Above the operator's hands, this injection press's moving platen presses moulds up to 350 x 200 mm with 349 kN and carries the injection unit; 300 a year. From its underside's centre (x right, y back), moulds have a 60 x 10 mm locating ring and M12 screws on a 70 mm grid; 45 mm tie bars at (±230, ±142.5) have shoulders against the underside and 36 mm ends that pass through to nuts above; on top stand columns at (±148, ±105), with 30 mm pilots and M24 x 2 studs, and rods at (±178, 0), with M16 x 2 studs, pulling 10.5 kN each. The nozzle reaches z -20, the 60 mm barrel end z 28 and heaters, 49 mm in radius, z 52; brackets need M6 at (-186, 29), (-199, 21) and M4 at (-245, -30), (-186, 165) on top, M6 at y -52, z 45/75 left, and M5 at x 234, z 18/72 in front.

The tie bars pull the corners down while the mould pushes the middle up, so this is a plate in bending, with a hole where the bending is greatest. It is milled from C45 plate, 550 x 380 x 90 mm, and ground.

A well 116 mm across and 75 mm deep lets the barrel end and the foot of the lowest heater sink into the platen, so the nozzle can stay short. The 15 mm left below it is bored 60 mm and takes the 10 mm locating ring.

Beside the well, 264 mm of full thickness remains. Even with all the force on the centre line, 174.5 kN x 230 mm over (264 x 90²/6) mm³ gives about 113 MPa.

The bores for bars, columns and ring are cut in one set-up, which keeps the nozzle in line with the mould. Sixteen M12 holes, 26 mm deep, follow the 70 mm grid. The rims of both faces have 2 mm chamfers, because hands work just below.

The model, in build123d:

```python
"""Upper platen."""

from build123d import *

UP = (0, 0, 1)
DOWN = (0, 0, -1)
RIGHT = (1, 0, 0)
BACK = (0, 1, 0)
SIDES, CUT = (-1, 1), Mode.SUBTRACT
LOW = (Align.CENTER, Align.CENTER, Align.MIN)


def corners(x, y, z=0):
    return [(u * x, v * y, z) for v in SIDES for u in SIDES]


def level(places, z):
    return [(p[0], p[1], z) for p in places]


def shifted(places, x=0, y=0, z=0):
    return [(p[0] + x, p[1] + y, p[2] + z) for p in places]


def on_axis(*heights):
    return [(0, 0, z) for z in heights]


def point(frame, *place):
    """A place of that frame, in the frame outside it."""
    return tuple((frame * Pos(*place)).position)


def block(x, y, z, r=0, edge=0, mode=Mode.ADD):
    """A box between these bounds; r rounds its upright edges, edge breaks all of them."""
    with BuildPart(mode=Mode.PRIVATE) as box:
        with Locations((sum(x) / 2, sum(y) / 2, sum(z) / 2)):
            Box(*[abs(b - a) for a, b in (x, y, z)])
        if r:
            fillet(box.edges().filter_by(Axis.Z), r)
        if edge:
            chamfer(box.edges(), edge)
    add(box.part, mode=mode)


def both(half):
    return -half, half


def boss(places, way, d, length, mode=Mode.ADD):
    with Locations(*[Plane(p, z_dir=way) for p in places]):
        Cylinder(d / 2, length, align=LOW, mode=mode)


def drill(places, way, *steps):
    """Holes of steps (diameter, depth) from their mouths."""
    for d, depth in steps:
        boss(places, way, d, depth, CUT)


CONDUIT_AT = (254, -208)
PLATEN_W, PLATEN_D, PLATEN_T, PLATEN_R, PLATEN_EDGE = 550, 380, 90, 16, 2
UPPER_Z = 1100
UPPER_TOP = UPPER_Z + PLATEN_T
BARS = corners(230, 142.5)
BAR_THREAD = 36
MOULD_HOLES = [p for x, y in ((105, 35), (175, 35), (35, 105), (105, 105)) for p in corners(x, y)]  # M12 on a grid of 70
MOULD_RING, NOZZLE_WELL = 60, (116, 75)  # locating bore H7; the well above it: diameter, depth
CLAMP_RACK_SCREWS = [(-PLATEN_W / 2, -52, z) for z in (1145, 1175)]
COLUMNS = corners(148, 105)
COLUMN_PILOT, COLUMN_PILOT_L, COLUMN_STUD = 30, 12, (24, 2, -48, -16)  # columns and lift rods are screwed in with thread lock
LIFT_X = 178
LIFTS = [(s * LIFT_X, 0, 0) for s in SIDES]
LIFT_STUD = (16, 2, -24, -4)
NOZZLE_RACK = Pos(-LIFT_X, 0, UPPER_TOP) * Rot(0, 0, 30)
NOZZLE_RACK_SCREWS = [(s * 7.5, 29, 0) for s in SIDES]
TIE_MOUNTS = [(-245, -30, PLATEN_T), (-186, 165, PLATEN_T)]  # on the upper platen
CONDUIT_CLIPS = [(*CONDUIT_AT, UPPER_Z + z) for z in (18, 72)]
CONDUIT_FOOT = (-20, -PLATEN_D / 2 - CONDUIT_AT[1], 0)
CONDUIT_SCREWS = shifted(CONDUIT_CLIPS, *CONDUIT_FOOT)

with BuildPart() as platen:
    block(both(PLATEN_W / 2), both(PLATEN_D / 2), (0, PLATEN_T), PLATEN_R)
    chamfer(platen.faces().filter_by(Axis.Z).edges(), PLATEN_EDGE)
    drill(BARS, UP, (BAR_THREAD + 0.1, PLATEN_T))
    drill(on_axis(PLATEN_T), DOWN, NOZZLE_WELL, (MOULD_RING, PLATEN_T))
    drill(level(COLUMNS, PLATEN_T), DOWN, (COLUMN_PILOT, COLUMN_PILOT_L + 1), (COLUMN_STUD[0], 56))
    drill(level(LIFTS, PLATEN_T), DOWN, (LIFT_STUD[0], 32))
    drill(MOULD_HOLES, UP, (12, 26))
    drill(shifted(CLAMP_RACK_SCREWS, z=-UPPER_Z), RIGHT, (6, 16))
    drill(level([point(NOZZLE_RACK, *p) for p in NOZZLE_RACK_SCREWS], PLATEN_T), DOWN, (6, 16))
    drill(TIE_MOUNTS, DOWN, (4, 8))
    drill(shifted(CONDUIT_SCREWS, z=-UPPER_Z), BACK, (5, 12))

result = platen.part
```
